The open end of a robot wrist's drum has to be closed, to keep dust and fingers away from the brake, encoder and leads inside. The drum is 142 mm across outside and 118 mm inside, and its flat end face has six M4 threads, 9 mm deep, evenly spaced on a 129 mm circle about the axis; the leads come to about 8 mm behind that face. The hall is dry, and somebody may lean on the middle with 500 N, under which the closure may give 0.5 mm at most. One is needed a year.

This is a flat closure with one stiffness demand, so a disc cut by laser from 5052 sheet does the job without any turning. It takes the drum's full 142 mm, so the two edges run flush.

Thickness follows from the 500 N lean. Taken as simply supported over the 118 mm opening, 5 mm of aluminium gives about 0.1 mm at the centre. A 3 mm sheet would give about 0.5 mm and use up the whole allowance.

Six 4.5 mm holes on the 129 mm circle leave 4.3 mm of metal to the rim. An M4 × 12 screw passes the 5 mm disc and finds 7 mm of thread, short of the 9 mm hole's end. The holes are plain, for button heads, so the laser makes every feature. The sharp cut edge is tumbled before painting.

The part in build123d (millimetres):

```python
"""Drum cover."""

import math
from build123d import *

UP = (0, 0, 1)
DOWN = (0, 0, -1)
CUT = Mode.SUBTRACT


def ring(count, pitch_d, z=0, start=0, centre=(0, 0)):
    """Points evenly spaced on a circle about Z."""
    turns = [math.radians(start + 360 * k / count) for k in range(count)]
    return [(centre[0] + pitch_d / 2 * math.cos(t), centre[1] + pitch_d / 2 * math.sin(t), z) for t in turns]


def at(points, x=None, y=None, z=None):
    """The same points with one coordinate replaced."""
    return [tuple(old if new is None else new for old, new in zip(p, (x, y, z))) for p in points]


CLEAR = {2: 2.4, 2.5: 2.9, 3: 3.4, 4: 4.5, 5: 5.5, 6: 6.6}
COUNTERBORE = {3: 6, 4: 8, 5: 9.5, 6: 11}
LEAD_IN = 0.4
DRUM_D = 142
DRUM_LID = 5
DRUM_LID_SCREWS = ring(6, 129)


def post(d, spots, way, length, mode=Mode.ADD):
    with Locations(*[Plane(p, z_dir=way) for p in spots]):
        Cylinder(d / 2, length, align=(Align.CENTER, Align.CENTER, Align.MIN), mode=mode)


def hole(kind, d, spots, way, depth, blind=False, counterbore=None, sink=None, pitch=None):
    """Holes from the spots along the way: "drill", "ream", "bore" or "tap". Under a blind thread or reamed hole the drill goes on."""
    r = d / 2
    if counterbore:
        wall = [(counterbore[0] / 2, 0), (counterbore[0] / 2, counterbore[1]), (r, counterbore[1])]
    elif sink or kind in ("ream", "bore"):
        mouth = sink / 2 if sink else r + LEAD_IN * (1 if d > 4 else 0.5)
        wall = [(mouth, 0), (r, mouth - r)]
    else:
        wall = [(r, 0)]
    wall.append((r, depth))
    if blind and kind in ("tap", "ream"):
        core, more = (d - pitch, 2.5 * pitch) if kind == "tap" else (round(d - 0.2, 1), 1)
        wall += [(core / 2, depth), (core / 2, depth + more)]
    cutter = Solid.revolve(Face(Wire.make_polygon([(0, 0, 0), *[(x, 0, z) for x, z in wall], (0, 0, wall[-1][1])])), 360, Axis.Z)
    add([Plane(p, z_dir=way) * cutter for p in spots], mode=CUT)


def passed(m, spots, way, depth, sunk=0):
    """Clearance holes for screws, counterbored by sunk."""
    hole("drill", CLEAR[m], spots, way, depth, counterbore=(COUNTERBORE[m], sunk) if sunk else None)


with BuildPart() as part:
    post(DRUM_D, [(0, 0, 0)], UP, DRUM_LID)
    passed(4, at(DRUM_LID_SCREWS, z=DRUM_LID), DOWN, DRUM_LID)

result = part.part
```
